Turning a dial on a mower's top must set the cutting height. Your part links the dial to the deck below. The deck rests on it with 14 N through a round finger 6 mm across, and must be free to rise off it.

Datum: dial axis, z from the ground.
- Finger tip, by cutting height: 41 mm: z = 118, radius 14.2. 71 mm: z = 148, radius 19.5. 81 mm: z = 158, radius 18.9.
- 72° of dial for each 10 mm.
- Bearing: a plain bore from z = 172 to 188, narrowing from 14.4 to 14.1. The roof is at z = 171. An E-clip for a 9 mm groove on top carries the load.
- The dial starts at z = 191, with a socket 7.5 deep for a 10 mm round with flats 8 apart, and a 3.9 mm screw from above.
- The motor's cup comes within 23.6 of the axis at the lowest cut, 28.3 at 71 mm. The screw ears of its lid, 5 to 8 mm above the finger's tip, come within 22.8 and 27.5.

Wet clippings, no grease. 40,000 a year.

The finger slides on this part dry and dirty, so I choose acetal for its low friction. One moulding holds shaft, ledge and drive flats.

A helical ledge hangs from the shaft on a 3 mm wall. It covers the dial's 288° and 14° more at each end, so the finger never stands on an edge. Nothing lies over the finger, so the deck can rise.

The ledge is 3.4 mm thick and reaches 23.5 mm out, about 4 mm past the finger's middle where that is furthest out. Toward the lowest cut it draws back to 22.4 under the finger. The motor's cup comes closest about 31° round from there, where the rim is already at 22.7, so about 0.9 mm is left. The ears of the cup's lid stay 0.8 mm off, as they lie above the ledge where they come closest to the axis.

With friction of 0.2, the steep helix needs about 14 N × 19.5 mm × tan 33° = 0.18 N·m, easy by hand. It doesn't lock itself, so the dial needs a detent.

The shaft tapers with its bore, and is hollow from below to keep the walls even.

The part in CadQuery (millimetres):

```python
"""Height cam. It hangs on its bearing by a clip, which carries the deck's weight."""

import math
import cadquery as cq

WALL = 3.0
COVE = WALL / 2
SHUT_OFF = 4  # degrees of lean where the mould's halves shut on each other
SCREW_PILOT = 3.2
WELL_TOP = 174
CUT_HEIGHT = 71
CUT_RANGE = (41, 81)
LINK_L = 88
DIAL_Z = 192.5
DIAL_STEP, CAM_R, FINGER_R, FINGER_Z = 72, 23.5, 19.5, 80  # degrees for 10 mm of height
CAM_EASE = 0.2  # the share of the deck's forward swing by which the cam's rim draws back from the motor cup
CAM_TOWER, CAM_GROOVE = 188, (9, 1.2)  # top of the cam's bearing, and the groove for E-clip DIN 6799 9


def polar(radius, angle):
    return radius * math.cos(math.radians(angle)), radius * math.sin(math.radians(angle))


def lean(height, draft):
    return abs(height) * math.tan(math.radians(draft))


def peg(z0, z1, d, draft=0.6):
    """A round of diameter d at z0 that narrows by the draft toward z1."""
    way = cq.Vector(0, 0, math.copysign(1, z1 - z0))
    return cq.Workplane(obj=cq.Solid.makeCone(d / 2, d / 2 - lean(z1 - z0, draft), abs(z1 - z0), cq.Vector(0, 0, z0), way))


def flatted(z0, z1, d, across, draft):
    """A round with two flats, narrowing by the draft toward z1."""
    flats = cq.Workplane("XY", origin=(0, 0, z0)).rect(across, 2 * d).extrude(z1 - z0, taper=draft)
    return peg(z0, z1, d, draft).intersect(flats)


DIAL_RANGE = [(height - CUT_HEIGHT) / 10 * DIAL_STEP for height in CUT_RANGE]
LINK_RATIO = round(math.degrees(math.asin((CUT_RANGE[0] - CUT_HEIGHT) / LINK_L)) / DIAL_RANGE[0], 4)  # swing of the links for each degree of the dial
CAM_TOP, DIAL_SEAT, DIAL_KEY = WELL_TOP - WALL - 0.4, DIAL_Z - 1.5, 198.5


def cam_ledge():
    """A helical ledge that sets the deck's lower stop; the deck stays free to rise off it."""
    first, last, count = DIAL_RANGE[0] - 14, DIAL_RANGE[1] + 14, 22

    def section(k):
        turn = first + (last - first) * k / count
        reach, rise = polar(LINK_L, LINK_RATIO * turn)
        slope = LINK_RATIO * reach / (FINGER_R + reach - LINK_L)
        ledge = CUT_HEIGHT + rise + FINGER_Z - 0.13 - 2.9 * math.hypot(1, slope)
        tall, tilt = CAM_TOP - 3 - ledge, lean(1, SHUT_OFF) * (1 - 2 * k / count)  # both ends overhang, since the mould shuts on them
        rim = CAM_R - CAM_EASE * (LINK_L - reach)

        def at(radius, z):
            return cq.Vector(math.sqrt(radius ** 2 - (z * tilt) ** 2), z * tilt, z)

        def wall(radius, *levels):
            return cq.Edge.makeSpline([at(radius + lean(tall - z, 0.7), z) for z in levels])

        outer, inner = wall(9.8, COVE, tall / 2, tall), wall(6.8, tall, tall / 2, -3.4)
        foot = [inner.endPoint(), at(rim, -3.4), at(rim - 0.15, 0), at(9.8 + lean(tall, 0.7) + COVE, 0)]
        edges = [cq.Edge.makeLine(a, b) for a, b in zip(foot, foot[1:])]
        cove = cq.Edge.makeTangentArc(foot[-1], cq.Vector(-1, 0, 0), outer.startPoint())
        top = cq.Edge.makeLine(outer.endPoint(), inner.startPoint())
        wire = cq.Wire.assembleEdges([*edges, cove, outer, top, inner])
        return wire.moved(cq.Location(cq.Vector(0, 0, ledge), cq.Vector(0, 0, 1), 90 - turn))

    return cq.Workplane(obj=cq.Solid.makeLoft([section(k) for k in range(count + 1)]))


tower = (
    cq.Workplane("XZ")
    .polyline([
        (0, CAM_TOP - 3.5), (9.5, CAM_TOP - 3.5), (8.9, CAM_TOP), (7.08, CAM_TOP),
        (6.87, DIAL_SEAT - 0.6), (6.4, DIAL_SEAT - 0.1), (0, DIAL_SEAT - 0.1),
    ])
    .close()
    .revolve(360, (0, 0), (0, 1))
)

# the groove for the cam's clip
groove = cq.Workplane("XY", origin=(0, 0, CAM_TOWER)).circle(8).circle(CAM_GROOVE[0] / 2).extrude(CAM_GROOVE[1])

result = (
    cam_ledge()
    .union(tower)
    .union(flatted(DIAL_SEAT - 2, DIAL_KEY, 10, 8, 0.7))
    .cut(peg(CAM_TOP - 4, CAM_TOWER - 3, 8.4))
    .cut(peg(DIAL_KEY + 1, CAM_TOWER - 4, SCREW_PILOT + 0.1))
    .cut(groove)
)
```
